- Hangs a rear-looking radar under a drone's tubular crossbar.
- Datum: the crossbar's axis and middle. The bar is 14 mm across, with M4 x 25 bolts through it 32 mm to each side, their heads on top. Above and below are meant along these bolts, whose lower ends are swung 33° to the rear of plumb.
- The radar is a drum, 84 mm across its base, 82 mm across its cover and 108 mm long. Its axis lies parallel to the bar, 60 mm below.
- At the base end: two M4 screws, 14 mm above and below the drum's axis, and a central plug that needs a 12 mm hole.
- At the far end: one 4.2 mm screw on the drum's axis.
- The radar weighs 260 g without its cover, and looks out between its ends, so nothing may cross its front or rear.
- Outdoors, wet, with vibration from the rotors.
- 20,000 a year.

Holding the drum at both ends stops it nodding on its base, and leaves its view clear. That makes the bracket a plain U: a web under the bar and two legs 108 mm apart inside, the drum's own length.

It is stamped from 2 mm 5052-H32, which folds without cracking at the 3 mm inside radius and stands wet weather well. The strip is 36 mm wide, which leaves 12 mm on each side of the plug's hole. The legs end 22 mm below the drum's axis, 8 mm past the lower screw's centre.

All holes are pierced in the flat, 4.5 mm for the screws and 12 mm for the plug, and then both legs are folded down. The web's underside clears the drum's base by 9 mm, which leaves room for the bolts' nuts. The bolts' ends also reach 9 mm below the web (25 - 14 - 2), but they stand over the slimmer cover and clear it by little more than 1 mm, so longer bolts must not be fitted.

The part in CadQuery (millimetres):

```python
"""Radar bracket. About the crossbar's axis."""

import cadquery as cq

LEFT, RIGHT = 1, -1
SIDES = (LEFT, RIGHT)
CROSSBAR_D = 14
REAR_RADAR_DROP = 60
REAR_RADAR_HALF = 54
RADAR_BOLT_Y = 32
SHEET_T = 2

RADAR_SCREWS, RADAR_PORT = [(0, 14), (0, -14)], 12
RADAR_BRACKET_W, RADAR_BRACKET_END = 36, -REAR_RADAR_DROP - 22

top, out = -CROSSBAR_D / 2, REAR_RADAR_HALF + SHEET_T

inside = (
    cq.Workplane("XY", origin=(0, 0, RADAR_BRACKET_END))
    .box(40, 2 * REAR_RADAR_HALF, top - SHEET_T - RADAR_BRACKET_END, centered=(True, True, False))
    .edges("|X and >Z")
    .fillet(SHEET_T + 1)
)
bolts = (
    cq.Workplane("XY")
    .pushPoints([(0, side * RADAR_BOLT_Y) for side in SIDES])
    .circle(4.5 / 2)
    .extrude(-12)
)
screws = (
    cq.Workplane("XZ")
    .pushPoints([(x, y - REAR_RADAR_DROP) for x, y in RADAR_SCREWS])
    .circle(4.5 / 2)
    .extrude(70)
)
port = cq.Workplane("XZ").center(0, -REAR_RADAR_DROP).circle(RADAR_PORT / 2).extrude(70)
far_hole = cq.Workplane("XZ").center(0, -REAR_RADAR_DROP).circle(4.5 / 2).extrude(-70)

bracket = (
    cq.Workplane("XY", origin=(0, 0, RADAR_BRACKET_END))
    .box(RADAR_BRACKET_W, 2 * out, top - RADAR_BRACKET_END, centered=(True, True, False))
    .edges("|X and >Z")
    .fillet(2 * SHEET_T + 1)
    .cut(inside)
    .cut(bolts)
    .cut(screws)
    .cut(port)
    .cut(far_hole)
)

result = bracket
```
